Design the upright pin on which a caster of a wall-climbing robot swivels without end; 60 are needed a year. Heights count from the steel that the wheel rolls on: the caster's leg has a 15 mm reamed hole from 92 to 106 mm, and above it two ball bearings sit in a fixed housing, one 15 × 35 × 14 mm from 125 to 139 mm and one 15 × 35 × 11 mm from 158 to 169 mm. The wheel touches the steel 25 mm behind the pin's axis with 1.2 kN toward the robot and up to 0.4 kN sideways, and magnets pull the robot to the wall, so the leg must neither work loose nor drop off when the robot is lifted.

Bending settles the material. At the lower bearing's middle the wheel gives 1.2 kN × 25 mm = 30 N m one way and 0.4 kN × 132 mm = 53 N m the other, together 61 N m. On a 15 mm section that is 184 MPa. Pre-hardened 42CrMo4 yields at several times that and needs no heat treatment after turning.

Between leg and housing the pin is 20 mm thick. This collar gives the leg a shoulder at 106 mm and the lower bearing one at 125 mm. The leg's seat is 0.03 mm oversize for a firm press, and the bearing seats 0.01 mm.

Both ends are tapped M6, 16 mm deep, for a screw and a large washer. The lower end stops 0.5 mm inside the leg, so its washer clamps the leg against the collar. The upper end stands 0.15 mm above the bearing, so its washer holds the pin in without squeezing the bearings. The pin is blackened.

The model, in OpenSCAD:

```openscad
// King pin.

$fn = 96;

PITCH = 1;  // M6, ISO 261 coarse
PRESS = 0.03;
END_PLAY = 0.15;
INNER_FIT = 0.01;
KEEL_UNDER = 125;
CASTER_BALL = [15, 35, 11];
LEG_ARM = [92, 106];
SWIVEL_H = 44;

d = CASTER_BALL[0];
low = LEG_ARM[0] + 0.5;
top = KEEL_UNDER + SWIVEL_H + END_PLAY;
edge = 0.5;  // chamfer at both ends
eps = 0.01;

// A blind tapped hole, down from z = 0.
module tap(m, pitch, depth) {
    translate([0, 0, -depth])
        cylinder(d = m, h = depth + eps);
    translate([0, 0, -depth - 2 * pitch])
        cylinder(d = m - pitch, h = depth + 2 * pitch + eps);
}

module pin() {
    press_r = (d + PRESS) / 2;
    collar_r = (d + 5) / 2;
    inner_r = (d + INNER_FIT) / 2;

    rotate_extrude()
        polygon([
            [0, low],
            [press_r - edge, low],
            [press_r, low + edge],
            [press_r, LEG_ARM[1]],
            [collar_r, LEG_ARM[1]],
            [collar_r, KEEL_UNDER],
            [inner_r, KEEL_UNDER],
            [inner_r, top - edge],
            [inner_r - edge, top],
            [0, top]
        ]);
}

difference() {
    pin();
    translate([0, 0, low]) rotate([180, 0, 0]) tap(6, PITCH, 16);
    translate([0, 0, top]) tap(6, PITCH, 16);
}
```
